The hand of a rover's arm is rolled by a small gearmotor beside it. This pinion sits on the motor's shaft and drives the hand's gear.

- Gear: 66 teeth, module 1, 20°, hard-anodised aluminium; centre distance 42 mm.
- Measured from the motor's mounting face, the gear's teeth lie from 5 to 13 mm.
- Shaft: 6 mm in diameter, 13.5 mm long, with a 2 x 2 x 8 mm parallel key.
- A closed guard leaves room from 3 to 14 mm along the shaft, and 11.5 mm round its axis.
- Torque at the pinion: 1.2 N m, 2.2 N m at peak, both ways.
- Some dust gets in, and there is little grease.
- Two a year.

The centre distance leaves 2 x 42 − 66 = 18 teeth. The space along the shaft leaves no room for a hub with a grub screw: only 2 mm below the teeth and 1 mm above. So the pinion is a plain toothed disc, 8 mm wide like its gear. The key takes the torque, and retaining compound keeps it from creeping along the shaft.

The keyway runs right through, so it can be broached. It reaches 4 mm from the axis and leaves 3.75 mm under the tooth roots.

At peak the tooth force is 2.2 N m / 9 mm = 244 N, and the root stress about 244 / (8 x 1 x 0.31) = 98 MPa. Wear matters more: each pinion tooth meets the gear 3.7 times as often as a gear tooth does. Hence C45, turned, hobbed and induction-hardened at the teeth.

The model, in CadQuery:

```python
"""Roll pinion. Its face toward the motor lies on z = 0, which is 5 mm from the motor's mounting face; z points away from the motor."""

from math import acos, cos, radians, sin, tan
import cadquery as cq

LEAD_IN = 0.5
BACKLASH = 0.1
ROLL_SHAFT_D = 6
ROLL_KEY = 2
ROLL_KEYWAY_TO = 4
ROLL_MODULE = 1
ROLL_PINION_TEETH = 18
ROLL_GEAR_T = 8


def toothed(module, teeth):
    """The outline of a 20 degree spur gear with a tooth on +x."""
    pitch_r, angle = module * teeth / 2, radians(20)
    base_r, tip_r, root_r = pitch_r * cos(angle), pitch_r + module, pitch_r - 1.25 * module

    def half(r):
        roll = acos(min(1, base_r / r))
        return radians(90 / teeth) - BACKLASH / 2 / pitch_r + tan(angle) - angle - tan(roll) + roll

    def polar(r, a):
        return (r * cos(a), r * sin(a))

    foot = root_r + 0.3 * module
    flank = [(root_r, half(foot) + 0.25 * module / root_r)] + [(r, half(r)) for r in (foot, pitch_r - module / 2, pitch_r, tip_r)]
    outline = cq.Workplane("XY")
    for k in range(teeth):
        rising, falling = ([polar(r, radians(360 * k / teeth) + s * a) for r, a in flank] for s in (-1, 1))
        outline = outline.lineTo(*rising[0]) if k else outline.moveTo(*rising[0])
        outline = (
            outline.lineTo(*rising[1])
            .lineTo(*rising[2])
            .threePointArc(rising[3], rising[4])
            .lineTo(*falling[4])
            .threePointArc(falling[3], falling[2])
            .lineTo(*falling[1])
            .lineTo(*falling[0])
        )
    return outline.close()


tip_r = ROLL_MODULE * (ROLL_PINION_TEETH + 2) / 2

# The blank stands LEAD_IN proud of the teeth, so its outer chamfer is twice as large
blank = (
    cq.Workplane("XY")
    .circle(tip_r + LEAD_IN)
    .circle(ROLL_SHAFT_D / 2)
    .extrude(ROLL_GEAR_T)
    .edges(cq.selectors.RadiusNthSelector(1))
    .chamfer(2 * LEAD_IN)
    .edges(cq.selectors.RadiusNthSelector(0))
    .chamfer(LEAD_IN)
)

keyway = cq.Workplane("XY").box(ROLL_KEYWAY_TO, ROLL_KEY, ROLL_GEAR_T, centered=(False, True, False))

result = toothed(ROLL_MODULE, ROLL_PINION_TEETH).extrude(ROLL_GEAR_T).intersect(blank).cut(keyway)
```
